Onto the clear plate of a toy insect's leg goes a white outer cover, three per toy for the left side, 180,000 a year. From the centre of the plate's crank eye, x to the rear and y up, the plate spans x −8.2 to 4.3 (5.4 near the top) and y −14.6 to 26.6; the eye's hub is 7.4 mm across, and a 3.3 mm guide pin slides in a slot along x = 0 from y 5.5 to 20.5, standing 1.4 mm proud. Two ribs rise 2.4 mm from the plate to hold the cover: a straight upright one, 8.1 × 1.4 mm, centred at (−5, 11), and a curved one, 1.4 mm wide, at 5.25 mm radius about (−0.2, −6.4) from 205 to 262 degrees.

The cover has to leave room for the eye's hub and for the sliding guide pin. So it is a hook-shaped plate: a foot, a strip up the front and a short bar across the top. Its inner edge curves round the hub about 0.7 mm away and passes the guide pin with 0.75 mm to spare.

Outside, it stops about 0.6 mm inside the clear plate, which shows as a border.

It is ABS, 3 mm thick, with the outer edges rounded by 0.8. Two slots match the ribs and are 0.1 mm narrower, so the cover presses on without glue. They go right through, and the clear ribs show in them 0.6 mm below the surface.

At 3 mm height the sides need no draft, and the flat back closes against one half of the mould.

CAD program (FreeCAD, mm):

```python
"""Left leg cover."""

import FreeCAD as App
import Part
from FreeCAD import Vector
from math import cos, radians, sin, tan


def polar(radius, angle, about=(0, 0)):
    return about[0] + radius * cos(radians(angle)), about[1] + radius * sin(radians(angle))


def bow(radius, start, end, about=(0, 0)):
    """For contour: an arc between two angles."""
    return polar(radius, start, about), (polar(radius, (start + end) / 2, about), polar(radius, end, about))


LEG_PLATE = 1.5
LEG_COVER = 4.5
COVER_OUTLINE = [(3.7, -14, 2), (3.7, -6.4, 1.5), (-1, -4.4), ((-4.3, -0.8), (-2.4, 3.8)), (-2.4, 21, 1.6), (1.9, 21), (4.8, 21.8, 1), (4.8, 25.9, 1.2),
                 (-7.6, 23.5, 3.5), (-7.6, -14, 7.4)]
LEG_RIB, LEG_TOE_RIB = (8, 1.3, (-5, 11), 90), (4.6, 5.9, 205, 262, (-0.2, -6.4))


def contour(*points):
    """A closed outline. A point is (x, y), (x, y, corner radius), or ((x, y), (x, y)) for an arc through the first to the second."""
    spots = [Vector(*(p[1] if isinstance(p[0], tuple) else p[:2])) for p in points]
    corners = []
    for k, (point, spot) in enumerate(zip(points, spots)):
        if len(point) == 3:
            back, ahead = (spots[k - 1] - spot).normalize(), (spots[(k + 1) % len(spots)] - spot).normalize()
            half = back.getAngle(ahead) / 2
            leg, middle = point[2] / tan(half), spot + (back + ahead).normalize() * (point[2] / sin(half) - point[2])
            corners.append((spot + back * leg, middle, spot + ahead * leg))
        else:
            corners.append((spot, None, spot))
    edges = []
    for k, (point, (start, middle, end)) in enumerate(zip(points, corners)):
        last = corners[k - 1][2]
        if isinstance(point[0], tuple):
            edges.append(Part.Arc(last, Vector(*point[0]), start).toShape())
        elif (start - last).Length > 1e-6:
            edges.append(Part.makeLine(last, start))
        if middle is not None:
            edges.append(Part.Arc(start, middle, end).toShape())
    return Part.Face(Part.Wire(edges))


def sector(inner, outer, start, end, about=(0, 0)):
    return contour(*bow(outer, start, end, about), *bow(inner, end, start, about))


def oblong(length, width, at=(0, 0), angle=0):
    """A slot with round ends, by its overall length."""
    a, b = polar((length - width) / 2, angle, at), polar((width - length) / 2, angle, at)
    return contour(*bow(width / 2, angle - 90, angle + 90, a), *bow(width / 2, angle + 90, angle + 270, b))


def prism(outline, base, top):
    """The outline, extruded from the level base to the level top."""
    return outline.translated(Vector(0, 0, base)).extrude(Vector(0, 0, top - base))


def rounded_prism(outline, base, top, radius):
    """A prism whose far edge is rounded."""
    solid = prism(outline, base, top)
    return solid.makeFillet(radius, [e for e in solid.Edges if abs(e.CenterOfMass.z - top) < 1e-4])


cover = rounded_prism(contour(*COVER_OUTLINE), LEG_PLATE, LEG_COVER, 0.8)
for rib in (oblong(*LEG_RIB), sector(*LEG_TOE_RIB)):
    cover = cover.cut(prism(rib, LEG_PLATE, LEG_COVER))

result = cover
Part.show(result)
```
